A 110 V coil of fine enamelled wire needs a core to be wound on, which then slips over a 75 mm steel pole and is potted there with epoxy. The core must insulate the wire from the steel at about 95 °C. Measured from its lower end, a 0.8 mm thick insulating washer of 77.2 mm bore comes first, then 31.5 mm of winding, then a second such washer. Both washers are glued on and must stay square and at that spacing while the coil is wound. The winding is 10.5 mm deep and may reach 99.5 mm in diameter. The yearly need is 200.

The winding's depth and outside limit leave at most 78.5 mm for the core, and the pole needs 75 mm. I use 78 mm outside and 75.4 mm inside: 0.2 mm of room round the pole and a 1.3 mm wall.

Phenolic laminate insulates and stands 95 °C. It comes as tube, so the part is turned and bored, with no mould to pay for at 200 a year.

Each end is stepped down to 77 mm over 0.8 mm. The washer slides on with 0.1 mm of room all round and sits against a shoulder, flush with the tube's end. The two shoulders are 31.5 mm apart, so they set the winding's height without a gauge. The whole tube is 33.1 mm long. Chamfers of 0.3 mm, inside and outside at both ends, lead it over the pole and lead the washers on.

The part in build123d (millimetres):

```python
"""Coil tube. Slips over the centre pole; a step at each end seats a washer."""

from build123d import *

POLE_D = 75
LAYER_TURNS = 105
WIRE_D = 0.3  # the room of a turn; the wire is 0.277 over its enamel, and 0.284 at most
TUBE_PLAY = 0.4
TUBE_D = 78
STEP_D = 77
TUBE_LEAD_IN = 0.3
WASHER_T = 0.8
WINDING_H = LAYER_TURNS * WIRE_D
TUBE_BORE = POLE_D + TUBE_PLAY
TUBE_H = WINDING_H + 2 * WASHER_T
ON_BASE = (Align.CENTER, Align.CENTER, Align.MIN)

with BuildPart() as tube:
    Cylinder(STEP_D / 2, TUBE_H, align=ON_BASE)
    with Locations((0, 0, WASHER_T)):
        Cylinder(TUBE_D / 2, WINDING_H, align=ON_BASE)
    Hole(TUBE_BORE / 2, depth=TUBE_H)
    ends = tube.edges().filter_by(GeomType.CIRCLE).group_by(Axis.Z)
    chamfer(ends[0] + ends[-1], TUBE_LEAD_IN)

result = tube.part
```
